If a robot's elbow overruns its range, a lug on the forearm side meets the lower arm. This part goes between, one at each end of the travel.

- It sits on a machined pad, 14.7 mm wide and 59 mm long, with an M5 thread, 9 mm deep, in its middle.
- Along one long side the pad has a ledge about 2 mm high, 7.2 mm from the thread's axis.
- The lug arrives flat, and must first touch 16 mm above the pad. It may then travel 8 mm further, but must not meet metal.
- The lug's face is shorter than the pad. Along the pad, when it first touches, it reaches at one end of the travel from 10 mm on one side of the thread's axis to 18 mm on the other; at the other end of the travel, from 1 mm beside the axis to past the pad's end.
- The drive can push with 4.3 kN at rated torque and 10.8 kN at peak. Only slow overruns have to be absorbed.
- Oil mist, 5 to 40 °C.
- Two per robot, 3,000 a year.

Oil mist and a short, hard stop point to NBR at 90 Shore A, compression moulded. The block is 14 x 56 x 16 mm and fills the pad. Its long side lies 0.2 mm from the ledge, so one screw is enough: the ledge keeps it from turning.

A screw clamped on rubber works loose. The hole is therefore 6.8 mm, tight round a 7 mm flanged steel bush that the screw clamps instead. A 9.8 mm recess, 12 mm deep, leaves 4 mm of rubber under the flange. Flange and button head end 7.75 mm above the pad, so the lug has its 8 mm of travel before metal meets.

The lug covers only about half of the top face, with some 220 mm² of its flat. At 4.3 kN that carries about 20 MPa, and at 10.8 kN about 50 MPa. The squeeze at peak torque has to be tested, under a face as short as the lug's and in both of its places.

Sides taper by 1° to leave the mould, and the top edge is rounded to 1.5 mm.

The model, in build123d:

```python
"""Elbow damper."""

from build123d import *

DAMPER_3_SIZE = (14, 56, 16)
DAMPER_SEAT, BUSH_D, BUSH_FLANGE = 4, 7, 9.6  # the screw clamps a steel bush, not the rubber, and its head lies below half the height
size = DAMPER_3_SIZE
draft = 1

width, length, height = size
with BuildPart() as part:
    with BuildSketch():
        RectangleRounded(width, length, 4)
    extrude(amount=height, taper=draft)
    fillet(part.edges().group_by(Axis.Z)[-1], 1.5)
    with Locations((0, 0, height)):
        CounterBoreHole(BUSH_D / 2 - 0.1, BUSH_FLANGE / 2 + 0.1, height - DAMPER_SEAT)

result = part.part
```
